The arm ends of an 815 g quadcopter hit concrete and need a replaceable guard. This is the guard for one hand of arm; 6,000 a year.

The arm end is a flat plate 6 mm thick. Seen from above, from the motor's axis with x outward, its outline runs through these corners (x, y, radius): (-7.3, -4, 20), (16, -19.4, 2.8), (19.4, -16, 2.8), (8.8, 0, 1.3), (19.4, 16, 2.8), (16, 19.4, 2.8), (0, 8.8, 1.3), (-6.2, 13.4, 5), (-12.6, 9, 5), (-11.9, 4, 1.3). From there a strut 8 mm wide continues inward.

Three M3 motor screws come up from below on an 8 mm radius at -45°, 45° and 135°. The craft stands on their heads. The motor sits on the arm's top face, which must stay bare.

A guard that follows the arm's edge needs to give and spring back, so I mould it in TPU as a shallow cup. The arm end drops in from above, and the strut leaves through the open side, 15.5 mm from the axis.

The floor is 1.5 mm thick and lies between the arm and the screw heads. The three motor screws hold it through 3.2 mm holes, and no fixing is added. The wall is just under 1 mm thick and ends level with the arm's top face, so the motor still seats on the arm itself.

Inside and outside both widen upward with 1° of draft, so the wall keeps the same thickness all the way up. At the floor the cavity is only 0.02 mm larger than the arm all round, which keeps the guard snug.

CAD program (build123d, mm):

```python
"""Bumper A. Front right and rear left."""

from math import atan2, cos, radians, sin, tan
from build123d import *

SIDES = (-1, 1)
M3_CLEAR = 3.2
BUMPER_FLOOR, BUMPER_WALL = 1.5, 1.1
ARM_T = 6
STRUT_W = 8
PRONG_L, PRONG_HALF, PRONG_TAPER = 25, 7.5, 11.5
ARM_CORNER_R = 1.3
FOOT_R, FOOT_SCREWS = 8, (-45, 45, 135)  # motor foot: M3 on a 16 circle
BUMPER_END = -15.5
DRAFT = 1


def outline(corners, grow=0.0):
    """The face inside anticlockwise corners (x, y, radius), offset outward by grow."""
    points, bends = [Vector(x, y) for x, y, _ in corners], []
    for k, (point, (_, _, radius)) in enumerate(zip(points, corners)):
        into, out = (point - points[k - 1]).normalized(), (points[(k + 1) % len(points)] - point).normalized()
        turn = atan2(into.cross(out).Z, into.dot(out))
        outward = (into + out).normalized().cross(Vector(0, 0, 1))
        apex, way = point + outward * (grow / cos(turn / 2)), 1 if turn > 0 else -1
        radius = radius + way * grow if radius else 0
        reach, rise = radius * tan(abs(turn) / 2), radius * (1 / cos(turn / 2) - 1)
        bends.append((apex - into * reach, apex - outward * (way * rise), apex + out * reach, radius))
    edges = []
    for before, (start, middle, end, radius) in zip(bends[-1:] + bends, bends):
        edges.append(Edge.make_line(before[2], start))
        if radius:
            edges.append(Edge.make_three_point_arc(start, middle, end))
    return Face(Wire(edges))


def flipped(corners, sx=1, sy=1):
    return [(sx * x, sy * y, r) for x, y, r in corners][::sx * sy]


def drafted(corners, z0, z1, grow=0.0, draft=DRAFT):
    """A prism that has its outline at z0 and narrows toward z1 (widens, if the draft is negative)."""
    ends = [(z0, grow), (z1, grow - abs(z1 - z0) * tan(radians(draft)))]
    return Solid.make_loft([outline(corners, g).outer_wire().moved(Pos(0, 0, z)) for z, g in ends], ruled=True)


def turned(x, y, angle):
    return x * cos(radians(angle)) - y * sin(radians(angle)), x * sin(radians(angle)) + y * cos(radians(angle))


def arm_head(end):
    """The motor end, anticlockwise from the strut at x = end: two prongs and the lobe round the inner screw."""
    slope = tan(radians(PRONG_TAPER))
    tip, notch = PRONG_HALF - PRONG_L * slope, PRONG_HALF / (1 + slope) / cos(radians(45))
    blend = (notch - STRUT_W / 2) / tan(radians(45 - PRONG_TAPER))
    prongs = [[(*turned(PRONG_L, s * tip, angle), 2.8) for s in SIDES] for angle in (-45, 45)]
    return [(end, -STRUT_W / 2, 0), (-blend, -STRUT_W / 2, 20), *prongs[0], (notch, 0, ARM_CORNER_R), *prongs[1],
            (0, notch, ARM_CORNER_R), (-6.2, 13.4, 5), (-12.6, 9, 5), (-11.9, STRUT_W / 2, ARM_CORNER_R), (end, STRUT_W / 2, 0)]


def bumper_room(hand):
    return drafted(flipped(arm_head(BUMPER_END - 1), 1, hand), BUMPER_FLOOR, BUMPER_FLOOR + ARM_T, 0.02, -DRAFT)


hand = 1

with BuildPart() as cup:
    add(drafted(flipped(arm_head(BUMPER_END + BUMPER_WALL), 1, hand), BUMPER_FLOOR + ARM_T, 0, BUMPER_WALL))
    add(bumper_room(hand), mode=Mode.SUBTRACT)
    with Locations(*[turned(FOOT_R, 0, hand * angle) for angle in FOOT_SCREWS]):
        Hole(M3_CLEAR / 2)

result = cup.part
```
